- A handle for a light inner door in a freezer, to be pulled with thick cold-store gloves.
- Datums: the door's free edge and its flat front face, 1 mm stainless sheet.
- It sits at the door's mid-height, next to the free edge. The chamber's side wall is 19 mm beyond that edge, and fingers come in from there.
- Force: a magnetic catch holds the door with 3 kg, which takes 30 N at the handle, straight out from the door.
- Room in front: the shut outer door's lining is 22.5 mm from the inner door's face. The inner door may stand 0.6 mm proud on its catch, and nothing may touch then.
- At -80 °C when the outer door is opened; wiped with water and 70% ethanol.
- Two per freezer, 3,000 a year.

Gloved fingers need depth behind the grip, and the outer door allows little in front. I bend a strip of 1.5 mm 304 so that the grip stands 18 mm off the door. Its outer face is then at 19.5 mm, which leaves 3 mm to the outer door's lining, or 2.4 mm when the inner door stands proud.

The grip is open toward the free edge, where the fingers come in, and runs 2 mm past it. At 65 mm high it takes three gloved fingers at about 20 mm each.

A sloping leg joins the grip to a flat foot that lies 22 to 44 mm from the edge. The foot is spot-welded to the door, so no screw heads collect frost or dirt.

A pull at the grip's very end tends to lift the foot's near edge, so the strip bends most at the spot welds. Even if these sat at the foot's far edge, 46 mm from the pull, that makes 30 × 46 / (65 × 1.5² / 6) = 57 MPa, far below the 210 MPa proof stress. 304 matches the door for welding and stands the cleaning.

The part in OpenSCAD (millimetres):

```openscad
// Pull tab.

$fn = 96;

TAB_H = 65;
TAB_OUT = 18;  // room for a gloved finger
PANEL = 1.5;

// Unit normal to the left of the line from p to q
function left_of(p, q) = [p.y - q.y, q.x - p.x] / norm(q - p);

// One face of the sheet, at a depth to the left of the line of corners
function face(corners, t, depth) =
    let (
        r = t,
        last = len(corners) - 1,
        left = [for (i = [0 : last - 1]) left_of(corners[i], corners[i + 1])]
    )
    concat(
        [corners[0] + left[0] * depth],
        [for (i = [1 : last - 1])
            let (
                a = left[i - 1],
                b = left[i],
                bend = cross(a, b) > 0 ? r + t : -r,
                centre = corners[i] + (a + b) * (bend / (1 + a * b)),
                start = atan2(a.y, a.x),
                turn = atan2(cross(a, b), a * b),
                steps = ceil($fn * abs(turn) / 360)
            )
            for (k = [0 : steps])
                let (angle = start + turn * k / steps)
                centre - [cos(angle), sin(angle)] * (bend - depth)],
        [corners[last] + left[last - 1] * depth]
    );

// Sheet that lies left of a line of corners, bent at a radius of one thickness.
module folded(corners, t, height) {
    near = face(corners, t, 0);
    far = face(corners, t, t);
    linear_extrude(height, center = true)
        polygon(concat(near, [for (i = [len(far) - 1 : -1 : 0]) far[i]]));
}

folded([[44, 0], [22, 0], [14, -TAB_OUT], [-2, -TAB_OUT]], PANEL, TAB_H);
```
